At the cable end of a 50 mm driven conveyor roller, this part joins the turning tube to a 6002 bearing (15 x 32 x 9 mm, with contact seals) on a fixed 15 mm shaft, and keeps dust and splashes out. Measured inward from the tube's end face, the tube bore is 47.9 mm for 12 mm, then 47.75 mm to a depth of 22 mm; the bearing lies from 5 to 14 mm with a 21.5 mm circlip just outside it, a stationary 31 mm drum starts at 15 mm and a stationary motor mount at 23 mm, while the conveyor's side plate stands 6.5 mm outside. Goods of 640 N may stand right over this end, the tube may be forced on only over its last 9 mm because a coupling deeper in must first find its socket by hand, and we need 50,000 light parts a year.

The cap must grip a stepped bore, hold a bearing true to it and stay light. I die-cast it in A380 and turn the spigot and bearing seat in one chucking, to run true.

The two bands, 47.96 and 47.81 mm, are each 0.06 mm over their bore. The inner one passes the tube's mouth freely, so both start to grip with 9 mm to go. A 50 mm flange stops against the tube.

Left solid, the ring between bearing and tube would be 7.9 mm thick and prone to pores. Pockets from both ends leave eight ribs and a 3 mm web, which lies under the bearing and carries the load to the tube.

The bearing seat is 31.99 mm, to allow for closing slightly when the cap is pressed in. Outside it, a 28 mm recess clears the circlip. A 3 mm lip runs 0.3 mm from the shaft to hold off coarse dirt, while the bearing's own seals stop dust and splashes, and the boss ends 1.5 mm short of the plate.

The model, in CadQuery:

```python
"""End cap."""

import math
import cadquery as cq

PRESS = 0.06  # interference of the large turned seats, which are held to IT7
STEP = 0.15  # between two seats in line: the inner piece or band passes the outer seat freely
LEAD = 0.5
RAMP = 5
DRAFT, CAST_R = 1.5, 0.7
RIBS, RIB_W = 8, 2.5  # in the cored die castings
BIG_OD = 32  # ISO 15, 6002
BIG_SEAT = BIG_OD - 0.025
CLOSING = 0.015  # left for a seat that closes when its casting is pressed home
CAP_SEAT = BIG_SEAT + CLOSING
TUBE_D = 50
TUBE_SEAT = 47.9
INNER_SEAT = TUBE_SEAT - STEP  # the tube's bore for the cap's inner band
CAP_L, CAP_FLANGE, FLANGE_R = 21, 2.5, 1.5
CAP_STROKE = 9  # both bands grip over this last way only: the coupling deeper in is in its socket by then
CAP_BOSS_D, CAP_BOSS_L, CAP_LIP = 33, 5, 3
CAP_HOLE, CAP_RELIEF = 15.6, 28  # dust gap round the shaft, room for the circlip
CAP_POCKETS = 36, 43.5, 11.5  # inside, outside, depth
CAP_FACE_POCKETS = 36, 43.5, 9
END_BEARING_X = 5


def rims(body, *places):
    """The round edges at each (diameter, z)."""
    return body.edges("%CIRCLE").filter(
        lambda edge: any(
            abs(2 * edge.radius() - d) < 0.01 and abs(edge.Center().z - z) < 0.01
            for d, z in places
        )
    )


def pockets(inside, outside, depth, mouth, way):
    """The cored rooms between the ribs of a die casting."""
    outline = cq.Sketch().circle(outside / 2).circle(inside / 2, mode="s")
    for i in range(RIBS // 2):
        outline = outline.rect(2 * outside, RIB_W, angle=i * 360 / RIBS, mode="s")
    outline = outline.vertices().fillet(1.4).reset()
    return (
        cq.Workplane(cq.Plane((0, 0, mouth), (1, 0, 0), (0, 0, way)))
        .placeSketch(outline)
        .extrude(depth, taper=DRAFT)
        .faces(">Z" if way > 0 else "<Z")
        .edges()
        .fillet(CAST_R)
    )


outer_r = (TUBE_SEAT + PRESS) / 2
inner_r = (INNER_SEAT + PRESS) / 2
ramp_end = CAP_STROKE + (outer_r - inner_r) / math.tan(math.radians(RAMP))
relief_floor = CAP_LIP - CAP_BOSS_L
relief_r = CAP_RELIEF / 2 + (END_BEARING_X - relief_floor) * math.tan(math.radians(2 * DRAFT))

cap = (
    cq.Workplane("XZ")
    .polyline([
        (CAP_HOLE / 2, -CAP_BOSS_L),
        (CAP_BOSS_D / 2, -CAP_BOSS_L),
        (CAP_BOSS_D / 2, -CAP_FLANGE),
        (TUBE_D / 2, -CAP_FLANGE),
        (TUBE_D / 2, 0),
        (outer_r, 0),
        (outer_r, CAP_STROKE),
        (inner_r, ramp_end),
        (inner_r, CAP_L),
        (CAP_SEAT / 2, CAP_L),
        (CAP_SEAT / 2, END_BEARING_X),
        (relief_r, END_BEARING_X),
        (CAP_RELIEF / 2, relief_floor),
        (CAP_HOLE / 2, relief_floor),
    ])
    .close()
    .revolve(360, (0, 0, 0), (0, 1, 0))
)
cap = rims(cap, (CAP_RELIEF, relief_floor)).fillet(CAST_R)
cap = rims(cap, (TUBE_D, -CAP_FLANGE)).fillet(FLANGE_R)
cap = rims(
    cap, (INNER_SEAT + PRESS, CAP_L), (CAP_SEAT, CAP_L), (CAP_BOSS_D, -CAP_BOSS_L)
).chamfer(LEAD)
cap = cap.cut(pockets(*CAP_POCKETS, CAP_L, -1))
cap = cap.cut(pockets(*CAP_FACE_POCKETS, -CAP_FLANGE, 1))

result = cap
```
